- Lower half of a fold at the top of a mast. The camera tube above it swings back and down through 180 degrees for packing.
- Datum: the mast's axis at pivot height. Mast: 18 mm outside, ending 14 mm below.
- Pivot: a 6 mm pin, 15 mm behind the axis, fixed in this part.
- The upper half has a tongue 19.8 mm wide. Above it is a 33 mm square block, which must rest 29 mm above the pivot when upright. Folded, the tongue's back must rest 13.5 mm behind the axis.
- In the tongue's left side is a 5.2 mm locking hole, 18 mm ahead of the pivot and 2 mm above it.
- A 3 mm lead comes up the mast in an 8 mm grommet.
- A cover on the mast ends 30 mm below the pivot.
- Load: 8 N m, any direction. Locked by hand. Salt spray. 200 a year.

This is a block with a slot, milled from 6061-T6 in four set-ups: at 200 a year a casting would still need most of that machining.

The slot is 20 mm wide for the 19.8 mm tongue. With 42 mm overall, each cheek is 11 mm thick, which guides the tongue sideways and gives the lock a full thread. The top faces, 29 mm up, are the upright stop. Behind 13.5 mm the slot runs through the full height, and its end wall is the folded stop.

An M5 thread in the left cheek takes a wing screw whose tip enters the tongue. 8 N m over 18 mm puts about 440 N on it, which the screw bears easily.

From below, an 18.1 mm socket 15 mm deep takes the mast, which is bonded, with an M4 set screw from behind. A 2.5 mm floor remains above it, with the 8 mm hole for the grommet. The pin holes are 0.02 mm under size for a press fit. The lower front and side edges are cut back 8 mm, and powder coat covers the outside.

The model, in OpenSCAD:

```openscad
// Top fork.

$fn = 96;
eps = 0.01;

MAST_D = 18;
FIT = 0.1;
PRESS = 0.02;
LEAD_IN = 0.5;
PIN = 6;
TOP_FORK_W = 42;
TOP_FORK_H = 58;
TOP_FORK_REAR = 25;
TOP_FORK_TAPER = 8;
TOP_PIVOT_Y = 15;
TOP_SLOT = 20;
TOP_SLOT_FRONT = -17;
TOP_SLOT_FLOOR = -11.5;
TOP_SOCKET_Z = -14;
TOP_WAY = 8;
TOP_BLOCK = 33;
TOP_LOCK = [-3, 2];

TOP_STOP_Y = 2 * TOP_PIVOT_Y - TOP_BLOCK / 2;
TOP_GRUB_Z = (TOP_SOCKET_Z - TOP_FORK_H / 2) / 2;

x = TOP_FORK_W / 2;
z = TOP_FORK_H / 2;
taper = TOP_FORK_TAPER;
corner = TOP_FORK_REAR - TOP_PIVOT_Y;

// A rectangle from front to rear in Y, with its two front corners rounded.
module round_front(width, front, rear, radius) {
    hull() {
        for (side = [-1, 1])
            translate([side * (width / 2 - radius), front + radius])
                circle(radius);
        translate([-width / 2, front + radius])
            square([width, rear - front - radius]);
    }
}

module side_profile() {
    hull() {
        polygon([[-x, z], [-x, taper - z], [taper - x, -z]]);
        for (end = [-1, 1])
            translate([TOP_PIVOT_Y, end * (z - corner)])
                circle(corner);
    }
}

module front_profile() {
    polygon([
        [x - taper, -z], [x, taper - z], [x, z],
        [-x, z], [-x, taper - z], [taper - x, -z]
    ]);
}

module body() {
    intersection() {
        rotate([90, 0, 90])
            linear_extrude(TOP_FORK_W, center = true)
                side_profile();
        rotate([90, 0, 0])
            linear_extrude(2 * TOP_FORK_W, center = true)
                front_profile();
        linear_extrude(TOP_FORK_H, center = true)
            round_front(TOP_FORK_W, -x, TOP_FORK_REAR, 4);
    }
}

module mast_socket() {
    d = MAST_D + FIT;
    translate([0, 0, -z - eps]) {
        cylinder(d = d, h = z + TOP_SOCKET_Z + eps);
        cylinder(d = TOP_WAY, h = z + eps);
        cylinder(r1 = d / 2 + LEAD_IN + eps, r2 = d / 2, h = LEAD_IN + eps);
    }
}

module top_fork() {
    difference() {
        body();

        translate([0, 0, TOP_SLOT_FLOOR])
            linear_extrude(TOP_FORK_H)
                round_front(TOP_SLOT, TOP_SLOT_FRONT, TOP_FORK_W, 5.5);

        // the folded tongue rests here
        translate([-TOP_SLOT / 2, TOP_STOP_Y, -z - eps])
            cube([TOP_SLOT, TOP_FORK_W, TOP_FORK_H + 2 * eps]);

        mast_socket();

        // pivot pin
        translate([0, TOP_PIVOT_Y, 0])
            rotate([0, 90, 0])
                cylinder(d = PIN - PRESS, h = TOP_FORK_W + 2 * eps, center = true);

        // lock hole, through one cheek
        translate([-x - eps, TOP_LOCK[0], TOP_LOCK[1]])
            rotate([0, 90, 0])
                cylinder(d = 5, h = x + eps);

        // grub screw into the mast socket
        translate([0, TOP_STOP_Y + eps, TOP_GRUB_Z])
            rotate([90, 0, 0])
                cylinder(d = 4, h = TOP_STOP_Y + eps);
    }
}

top_fork();
```
